- Each robot needs two, so 3,000 a year: one on the lower arm and one above the shoulder. Both hold a cable clamp out to the side of the casting.
- Datum: midway between two M8 threads in a flat pad, 30 mm apart along the bracket.
- Clamp: its centre lies 215 mm from the datum along the bracket. It is held by two M6 screws or posts, 96 mm apart in the same line.
- One of the two also carries a conduit clip on an M6 screw at 215 mm.
- On the lower arm the pad is about 44 mm wide.
- Load: allow 200 N square to the bracket at the clamp's centre, from moving cables or a hand.
- Indoors, dusty.

Both places need the same reach and the same holes, so one flat bar serves for both. It is 298 x 40 x 8 mm, laser-cut without a bend, with corners of 8 mm.

The weakest section is at the outer M8 hole, where 31 mm of width remains. There 200 N x 200 mm = 40,000 N mm, over 31 x 8² / 6 = 331 mm³, gives 121 MPa. S355 carries that with nearly three times in hand. The clamp gives way by about 1.5 mm.

The thickness also serves the threads: 8 mm is 1.3 diameters for M6, so no nuts are needed behind the bar. Three M6 threads lie at 167, 215 and 263 mm, the outer two for the clamp and the middle one for the clip. Two 9 mm holes take the M8 screws.

The bar is tapped, tumbled and painted.

The model, in build123d:

```python
"""Arm bracket."""

import math
from collections import namedtuple
from build123d import *

AXES = {"X": ((1, 0, 0), (0, 1, 0), (0, 0, 1)), "Y": ((0, 1, 0), (1, 0, 0), (0, 0, 1)), "Z": ((0, 0, 1), (1, 0, 0), (0, 1, 0))}
PITCH = {3: 0.5, 4: 0.7, 5: 0.8, 6: 1, 8: 1.25, 10: 1.5, 12: 1.75, 16: 2, 20: 2.5, 36: 4}  # ISO 261
CLEAR = {3: 3.4, 4: 4.5, 5: 5.5, 6: 6.6, 8: 9, 10: 11, 12: 13.5, 16: 17.5, 20: 22}  # ISO 273 medium
LEAD_IN = 0.5
SEAL_LEAD = (0.9, 2.5)  # 20 degrees, where an O-ring enters a bore or a lip goes over a shaft: across, along
Holes = namedtuple("Holes", "side level at steps thread fit over sealed", defaults=((), None, (), 0, 0))
EDGE = (LEAD_IN, LEAD_IN)


def way(side):
    return Vector(AXES[side[1]][0]) * (1 if side[0] == "+" else -1)


def spot(side, level, at=(0, 0)):
    along, first, second = map(Vector, AXES[side[1]])
    return along * level + first * at[0] + second * at[1]


def polar(radius, angle, about=(0, 0)):
    return (about[0] + radius * math.cos(math.radians(angle)), about[1] + radius * math.sin(math.radians(angle)))


def plane(side, level=0, at=(0, 0), turn=0):
    return Plane(spot(side, level, at), x_dir=spot(side, 0, polar(1, turn)), z_dir=way(side))


def on(side, level=0, at=(0, 0), turn=0):
    return plane(side, level, at, turn).location


def oblong(a0, a1, b0, b1, radius=0):
    return [(a, b, radius) if radius else (a, b) for a, b in ((a0, b0), (a1, b0), (a1, b1), (a0, b1))]


CLAMP = dict(long=112, wide=34, high=44, spread=44, screws=96)
OUTRIGGER = dict(y=44, z=690, wide=40, thick=8, start=-26, end=272, holes=30, clamp=215)  # y, z: its seat on the lower arm
OUTRIGGER_SCREWS = [s * OUTRIGGER["holes"] / 2 for s in (-1, 1)]


def turned(profile, at=Plane.XY, mode=Mode.ADD):
    """Revolves (radius, z) corners about the z axis of the plane; a third number rounds that corner."""
    with BuildSketch(Plane(at.origin, x_dir=at.x_dir, z_dir=-at.y_dir)) as half:
        Polygon(*[p[:2] for p in profile], align=None)
        for r, z, radius in [p for p in profile if len(p) == 3]:
            fillet(half.vertices().sort_by_distance((r, z, 0))[0], radius)
    return revolve(half.sketch, Axis(at.origin, at.z_dir), mode=mode)


def outline(points, side="+Z", level=0):
    """A face through corners across an axis; a third number rounds that corner."""
    face = Face(Wire.make_polygon([spot(side, level, p) for p in points]))
    for p in [p for p in points if len(p) == 3]:
        face = face.fillet_2d(p[2], [face.vertices().sort_by_distance(spot(side, level, p))[0]])
    return face


def prism(points, side, start, end, mode=Mode.ADD, taper=0):
    face, along = outline(points, side, start), spot(side, end - start).normalized()
    return extrude(face if face.normal_at().dot(along) > 0 else -face, abs(end - start), taper=taper, mode=mode)


def pitch(thread):
    return thread[2] if len(thread) == 3 else PITCH[thread[0]]


def mouth(holes, d):
    """The lead-in of a bore that fits: across, along."""
    return SEAL_LEAD if d == holes.sealed else EDGE


def drill(*patterns, frame=Location()):
    """Bores, counterbores and tapped holes. H7 bores have a lead-in; a tap drill runs three pitches past its thread."""
    for holes in patterns:
        steps, profile, top = list(holes.steps), [(0, holes.over)], holes.over
        if holes.thread:
            size, depth = holes.thread[:2]
            core = size - pitch(holes.thread)
            steps = sorted([s for s in steps if s[0] != core] + [(size, depth), (core, max([depth + 3 * pitch(holes.thread)] + [s[1] for s in steps]))], reverse=True)
        for d, depth in steps:
            across, along = mouth(holes, d)
            profile += [(d / 2 + across, top), (d / 2, top - along)] if d in holes.fit else [(d / 2, top)]
            profile.append((d / 2, top := -depth))
        cutter = turned(profile + [(0, top)], mode=Mode.PRIVATE)
        add([frame * on(holes.side, holes.level, at) * cutter for at in holes.at], mode=Mode.SUBTRACT)


OUTRIGGER_TAPS = Holes("+Z", OUTRIGGER["thick"], [(OUTRIGGER["clamp"] + s * CLAMP["screws"] / 2, 0) for s in (0, 1, -1)], thread=(6, OUTRIGGER["thick"]))  # for a clip and a clamp

with BuildPart() as bracket:
    prism(oblong(OUTRIGGER["start"], OUTRIGGER["end"], -OUTRIGGER["wide"] / 2, OUTRIGGER["wide"] / 2, 8), "+Z", 0, OUTRIGGER["thick"])
    drill(Holes("+Z", OUTRIGGER["thick"], [(y, 0) for y in OUTRIGGER_SCREWS], [(CLEAR[8], OUTRIGGER["thick"])]), OUTRIGGER_TAPS)

result = bracket.part
```
